- Two of these hold the countershaft in the lift of a combat robot, one in each of two 8 mm aluminium plates. Only 2 are needed.
- Bearing: 6203, 17 × 40 × 12 mm. Its outer face lies flush with the plate's outer face, and it goes in from that side.
- Datum: the shaft axis and the plate's outer face. The plate will be bored and tapped to suit.
- The plate's edge runs round the axis at 36 mm radius. Windows in the plate begin 45 mm from the axis.
- Nothing may stand proud of the plate's outer face, where a sprocket hub or a pinion turns close by.
- The 16 mm shaft passes right through.
- Worst radial load: 5.2 kN, in short bursts at 33 rpm.

A 12 mm bearing doesn't fit in an 8 mm plate, so the housing adds the missing depth on the inside. A 46 mm spigot fills the plate's bore and ends flush with its outer face. An 8 mm flange seats against the inner face.

The seat is 12 mm deep and bored to 40.02 mm. It ends at a 4 mm thick shoulder with a 34 mm opening, which stops the bearing's outer ring and clears the shaft. Spigot and seat are turned in one chucking, so the bearing runs true to the plate's bore.

At 5.2 kN the spigot presses on the plate with 5,200 / (46 × 8) = 14 MPa, which 6061 takes easily. The 68 mm flange stays inside the 36 mm edge radius. Four 5.5 mm holes on a 57 mm circle take M5 screws from inside, so no heads stand outside.

CAD program (CadQuery, mm):

```python
"""Bearing housing. The shaft axis is z; z = 0 is the plate's inner face, and its outer face is at z = 8."""

import cadquery as cq

CLEAR = {3.5: 4.0, 4: 4.5, 4.2: 4.5, 5: 5.5, 6: 6.6, 8: 9.0}
LEAD_IN = 0.5
PLATE_T = 8
BEARING_D = 40
BEARING_W = 12
HOUSING_SEAT_D = BEARING_D + 0.02  # H7
HOUSING_D, HOUSING_T, HOUSING_SPIGOT, HOUSING_PCD = 68, 8, 46, 57

spigot = HOUSING_SPIGOT / 2 - 0.02

# Flange
housing = (
    cq.Workplane("XY")
    .circle(HOUSING_D / 2)
    .extrude(-HOUSING_T)
    .edges("%CIRCLE")
    .chamfer(LEAD_IN)
)

# Spigot, with the bearing seat and the shaft bore
housing = (
    housing.union(cq.Workplane("XY").circle(spigot).extrude(PLATE_T))
    .copyWorkplane(cq.Workplane("XY", origin=(0, 0, PLATE_T)))
    .hole(HOUSING_SEAT_D, BEARING_W)
    .faces(">Z")
    .edges()
    .chamfer(LEAD_IN)
    .copyWorkplane(cq.Workplane("XY", origin=(0, 0, PLATE_T)))
    .hole(BEARING_D - 6)
)

# Screw holes
housing = (
    housing.copyWorkplane(cq.Workplane("XY"))
    .polarArray(HOUSING_PCD / 2, 45, 360, 4)
    .hole(CLEAR[5], HOUSING_T)
)

result = housing
```
